Housing of the right hip's strain wave drive in an exoskeleton. It joins the drive to the thigh and ends the hip's travel. Datum: hip axis and the toothed ring's seat; outboard is positive.

- Toothed ring: 85 mm, eight M4 on 75. Its 63 mm cup turns inboard of it.
- Motor housing: seat at +3, centred on the toothed ring's rim, six M3 on 91.5.
- Output bearing: 80 mm outside, from -39.8 to -26.8. Its retainer has eight M3 on 89.
- Thigh channel: 54 mm inside, starting 58 below the axis. M6 screws through both flanges, 68 and 93 below, at -18.4.
- Side cover: M4, 80 below, 18 fore and aft. Cable clip: one M3, 101 below, 9 aft; the hole 9 fore stays free.
- Hip link: from -44.8 to -54.8, two straight edges 31 from the axis. At the ends of travel their normals point 164 degrees above and 125 below rearward.
- Torque: 200 N m peak.

Bearing, toothed ring and motor must share one axis, so one milled block of 7075-T6 holds all three seats. The case is 98 mm across and 41.8 mm long, with a 68 mm passage that clears the cup.

A tongue 53.6 mm wide runs down to 105 mm below the axis and fills the thigh channel with 0.2 mm a side. The M6 screws enter its edges from both flanges. A slot through its middle and eight 6 mm holes between the ring's screws save weight. These holes leave 1 mm of wall to the passage: at 7 mm only 0.5 mm would be left, which can tear in boring and shed a flake into the gear.

Two lugs on the rim reach 15 mm past the inboard face, into the link's path. Their faces lie parallel to the link's edges at the ends of travel, so they meet flat. The contact lies about 43.5 mm out along the edge: 200 / 0.0435 = 4.6 kN on some 88 mm², or 52 MPa. Bending at the lug's foot is far harder on it. The push acts 10.5 mm from the inboard face, at some 45 degrees to a foot about 20 mm long and 8 mm thick. That is 3.25 kN and 34 N m each way: 34,150 / 213 + 34,150 / 533 = 224 MPa. 6061-T6 yields at 240 MPa, so only 7% would be left, and a knock against the stop could bend the lug. The block is therefore 7075-T6, which yields at some 400 MPa in this thickness, 1.8 times the stress, and weighs some 24 g more. The two end angles differ, so this housing fits the right side only.

The model, in CadQuery:

```python
"""Right hip gear housing, milled from aluminium 7075-T6 for its stop lugs. z points outboard from the toothed ring's seat, y up and x forward.

It is drawn as the left one, with x rearward, and then mirrored.
"""

import math
import cadquery as cq

HIP_Z = 973
TWIST_Y = 105
RANGE = {"hip": (-20, 110)}
PITCH = {3: 0.5, 4: 0.7, 6: 1}
LEAD_IN = 0.4
SLIP = 0.1
RAW_PLAY = 0.2  # to the unmachined faces of tubes and sections
WIDE_CORNER = 6.5
ROLLER_W = 13
OUTPUT_BOSS = 5
RING_PILOT = 3
HUB_LIP = 4  # the output's screws draw it onto the bearing's inner ring
LUG_T, LUG_L = 8.5, 24  # the end stops on a gear housing

# The hip's strain wave cup set with its crossed roller bearing. z = 0 is the circular spline's seat.
RING, RING_PCD, RING_M = 85, 75, 4
CUP = 21.8
BEARING = (50, 80)
CASE, CASE_PCD, RETAINER_PCD = 98, 91.5, 89
BEARING_Z = -CUP - 1 - HUB_LIP - ROLLER_W
FACE = BEARING_Z + 1
LAND = BEARING[0] + 8  # where the seal runs

SHOULDER_FACE_X = 136
LINK_T = 10
HIP_TONGUE, HIP_TONGUE_HOLES, COVER_SCREW = 105, (68, 93), (18, 80)  # below the axis
CLIP_SCREW = (9, HIP_TONGUE - 4)
PIVOT_HUB = 24
PIVOT_BARREL = 36
PIVOT_R = 27
BIG_BUSH = (20, 23, 11.5, 30, 1.5)
PIVOT_GAP = BIG_BUSH[4] + SLIP
CHANNEL_W = 62
CHANNEL_WALL = 4
CHANNEL_TOP = -58
MEMBER = CHANNEL_W / 2 - CHANNEL_WALL  # half width of the channel's inside
SPINE_X = 105
SPINE_W = 25
SPINE_WALL = 2
SWAY_Z = HIP_Z + 7

HIP_TONGUE_Z = FACE / 2 + 1
TWIST_Z = SWAY_Z - PIVOT_BARREL / 2 - PIVOT_GAP  # top of the side link's boss
BOSS_TOP, BOSS_LOW = TWIST_Z - HIP_Z, TWIST_Z - HIP_Z - PIVOT_HUB
SIDE_LINK = [(0, 0, LAND / 2 + 2), (56, BOSS_LOW + 10, 20), (TWIST_Y - PIVOT_R - 5, BOSS_TOP + 8, -8)]  # the circles its straight edges touch
PLUG_X = SPINE_W / 2 - SPINE_WALL - RAW_PLAY
LUG_ROOT = SHOULDER_FACE_X - 1 - SPINE_X - PLUG_X  # how far the lugs' roots run outboard; taken over from the shoulder's drive


def polar(r, angle):
    return r * math.cos(math.radians(angle)), r * math.sin(math.radians(angle))


def belt_normal(a, b):
    """The angle at which a belt's straight run from circle a to circle b faces outward."""
    return math.degrees(math.atan2(b[1] - a[1], b[0] - a[0]) - math.acos((a[2] - b[2]) / math.dist(a[:2], b[:2])))


def top_at(z):
    return cq.Workplane("XY", origin=(0, 0, z))


def drill(body, d, depth, places):
    return body.cut(places.circle(d / 2).extrude(-depth))


def tap(body, m, depth, places):
    """A blind thread; its core hole runs on for three pitches."""
    body = drill(body, round(m - PITCH[m], 2), depth + 3 * PITCH[m], places)
    return drill(body, m, depth, places)


def on_circle(edge):
    """Whether an upright edge is a corner where a flat runs into the case; the case's own seam lies at y = 0."""
    c = edge.Center()
    return abs(c.y) > 1 and abs(math.hypot(c.x, c.y) - CASE / 2) < 1e-3


def gear_seats(body):
    ring, passage, roller = RING / 2, (sum(BEARING) / 2 + 3) / 2, BEARING[1] / 2
    seats = (
        cq.Workplane("XZ")
        .polyline([
            (0, FACE),
            (roller + LEAD_IN, FACE),
            (roller, FACE + LEAD_IN),
            (roller, FACE + ROLLER_W - 1),
            (passage, FACE + ROLLER_W - 1),
            (passage, 0),
            (ring, 0),
            (ring, RING_PILOT - LEAD_IN),
            (ring + LEAD_IN, RING_PILOT),
            (0, RING_PILOT),
        ])
        .close()
        .revolve(360, (0, 0, 0), (0, 1, 0))
    )
    body = body.cut(seats)
    inboard = cq.Workplane(cq.Plane(origin=(0, 0, FACE), xDir=(1, 0, 0), normal=(0, 0, -1)))
    body = tap(body, RING_M, 2 * RING_M + 4, top_at(0).polarArray(RING_PCD / 2, 90, 360, 8))
    body = tap(body, 3, 8, top_at(RING_PILOT).polarArray(CASE_PCD / 2, 0, 360, 6))
    body = tap(body, 3, 8, inboard.polarArray(RETAINER_PCD / 2, 22.5, 360, 8))
    # lightening; leaves 1 mm of wall to the passage
    return drill(body, 2 * RING_M - 2, CUP - 2, top_at(0).polarArray((RING_PCD + 1) / 2, 22.5, 360, 8))


def stop_lugs(body, half_width, normals):
    """Two lugs reach past the retainer, and the output link's straight edges land flat on them. half_width and normals place those edges."""
    rim = CASE / 2 + LUG_T
    front = math.degrees(math.acos(half_width / rim))
    back = front - math.degrees(LUG_L / rim)
    ends = [(normal + end, side) for end, normal, side in zip(RANGE["hip"], normals, (1, -1))]

    roots = top_at(FACE).circle(CASE / 2).extrude(LUG_ROOT)
    for turn, side in ends:
        root = (
            top_at(FACE)
            .polyline([(0, 0), polar(CASE, side * front), polar(CASE, side * back)])
            .close()
            .extrude(LUG_ROOT)
            .intersect(top_at(FACE).circle(rim).extrude(LUG_ROOT))
        )
        roots = roots.union(root.rotate((0, 0, 0), (0, 0, 1), turn))
    body = body.union(roots.edges("|Z").filter(on_circle).fillet(WIDE_CORNER))

    reach = OUTPUT_BOSS + LINK_T
    for turn, side in ends:
        tip = (
            top_at(FACE)
            .polyline([
                (half_width, side * half_width * math.tan(math.radians(back))),
                (half_width, side * CASE),
                polar(CASE, side * back),
            ])
            .close()
            .extrude(-reach)
            .intersect(top_at(FACE).circle(rim).circle(CASE / 2 + 0.5).extrude(-reach))
        )
        body = body.union(tip.rotate((0, 0, 0), (0, 0, 1), turn))
    return body


def make_left_hip_gear_housing():
    half = MEMBER - RAW_PLAY
    # the tongue that goes into the thigh's channel
    tongue = (
        cq.Workplane(origin=(-half, -HIP_TONGUE, FACE))
        .box(2 * half, HIP_TONGUE, -FACE, centered=False)
        .edges("|Z").edges("<Y").fillet(3)
    )
    tongue = (
        top_at(FACE).circle(CASE / 2).extrude(-FACE)
        .union(tongue)
        .edges("|Z").filter(on_circle).fillet(6.5)
    )
    window = (
        cq.Workplane(origin=(-10, 8 - HIP_TONGUE, FACE))
        .box(20, HIP_TONGUE - 8 - CASE / 2 - LUG_T - 3, -FACE, centered=False)
        .edges("|Z").fillet(6.5)
    )
    housing = top_at(FACE).circle(CASE / 2).extrude(RING_PILOT - FACE).union(tongue.cut(window))

    # lightening, and room for the channel's web
    housing = housing.cut(
        cq.Workplane(origin=(-MEMBER, -HIP_TONGUE, FACE))
        .box(2 * MEMBER, CHANNEL_TOP + 0.5 + HIP_TONGUE, 10, centered=False)
    )
    housing = stop_lugs(housing, SIDE_LINK[0][2], (belt_normal(*SIDE_LINK[:2]), belt_normal(SIDE_LINK[-1], SIDE_LINK[0])))
    housing = gear_seats(housing)

    for side in (1, -1):
        flank = cq.Workplane(cq.Plane(origin=(side * half, 0, HIP_TONGUE_Z), xDir=(0, 1, 0), normal=(side, 0, 0)))
        housing = tap(housing, 6, 11, flank.pushPoints([(-h, 0) for h in HIP_TONGUE_HOLES]))
    housing = tap(housing, 4, 12, top_at(0).pushPoints([(side * COVER_SCREW[0], -COVER_SCREW[1]) for side in (1, -1)]))
    housing = tap(housing, 3, 7, top_at(0).pushPoints([(side * CLIP_SCREW[0], -CLIP_SCREW[1]) for side in (1, -1)]))
    return housing


part = make_left_hip_gear_housing()

result = part.mirror("YZ")
```
